- Job: carry the battery of a quadcopter above its circuit boards. One per craft, 500 a year.
- Datum: the middle of the craft, x to the side, y fore and aft.
- Stands on four posts with 5 mm tops and M3 threads, at x = ±22, y = ±47 mm.
- Screw ends of the board stack stop 2.5 mm below the posts' tops.
- A camera begins 63 mm ahead of the datum, and an antenna 69 mm behind it.
- Load: a 1.5 kg pack, so about 75 N in a 5 g landing.
- The pilot's straps run fore and aft: one up to 30 mm wide at the front, two up to 12 mm wide at the rear. Packs differ in length.
- Dry weather, 0 to 35 °C. Live boards lie just underneath.

A pack sits on this plate just over live boards, so I want a sheet that doesn't conduct: 3 mm phenolic laminate, routed in one setting.

The outline is 64 x 114 mm, inside the room between camera and antenna. The post holes are 3.4 mm for M3.

Strap slots lie in two rows at each end, at y = ±23 and ±41 mm, so the straps can suit the pack. At the front each is one slot of 32 x 6 mm. At the rear each is a pair of 13 x 6 mm with a 6 mm web between them.

The front slot at 23 mm is the weakest section, with 54 - 32 = 22 mm of plate left. With 75 N spread between the posts it carries about 670 N·mm, and 670 / (22 x 3² / 6) = 20 MPa. That is about a fifth of what such laminate bears in bending.

Sag sets the thickness, as 2 mm is too limp. At 7 GPa, a 2 mm plate 54 mm wide would sag 5 x 75 x 94³ / (384 x 7000 x 36) = 3.2 mm at mid-length and about 2.8 mm over the stack's screw ends, so it would strike them: they leave 2.5 mm. The 3 mm sheet sags about 0.8 mm there.

In plain post holes the heads of M3 cap screws would stand 3 mm proud under the pack and could dent its cells. So these four holes have 90° countersinks, 6.8 mm wide, in the top of the sheet, for flat-head M3 x 8 screws. These reach 5 mm into the posts.

The sides are cut in beside the inner slots, and four 2.9 mm holes lie near the side edges at mid-length.

The model, in CadQuery:

```python
"""Deck. The front is at -y, and the underside lies on z = 0."""

import cadquery as cq

SIDES = (1, -1)
CORNERS = [(1, 1), (-1, 1), (-1, -1), (1, -1)]
CLEAR = {2: 2.4, 2.5: 2.9, 3: 3.4, 4: 4.5}
PLATE_T = 3  # a 2 mm sheet would sag onto the stack's screw ends
PLATE_R = 2  # corners of the outline
STANDOFF_X = 22
STANDOFF_Y = 47
COUNTERSINK_D = 6.8  # 90°, for flat-head M3 x 8 screws
DECK_RIM = [(32, 10), (27, 16), (27, 34), (31, 40), (31, 52), (26, 57), (14, 57), (10, 53)]  # one quarter
DECK_SLOTS, DECK_SLOT = (23, 41), (32, 6)
DECK_HOLES = [(28, 5), (28, -5), (-28, 5), (-28, -5)]


def around(quarter):
    """An outline from its quarter in +x +y, anticlockwise."""
    half = [*quarter, *[(-x, y) for x, y in reversed(quarter)]]
    return [*half, *[(-x, -y) for x, y in half]]


def four(x, y):
    return [(sx * x, sy * y) for sx, sy in CORNERS]


STANDOFFS = four(STANDOFF_X, STANDOFF_Y)

length, width = DECK_SLOT

deck = (
    cq.Workplane("XY")
    .polyline(around(DECK_RIM))
    .close()
    .extrude(PLATE_T)
    .edges("|Z")
    .fillet(PLATE_R)
    .faces(">Z")
    .workplane(origin=(0, 0, PLATE_T))
    .pushPoints([(0, -y) for y in DECK_SLOTS])
    .slot2D(length, width)  # battery straps
    .cutThruAll()
    .pushPoints([(s * (length + width) / 4, y) for y in DECK_SLOTS for s in SIDES])
    .slot2D((length - width) / 2, width)
    .cutThruAll()
    .pushPoints(DECK_HOLES)
    .hole(CLEAR[2.5])
    .pushPoints(STANDOFFS)
    .cskHole(CLEAR[3], COUNTERSINK_D, 90)
)

result = deck
```
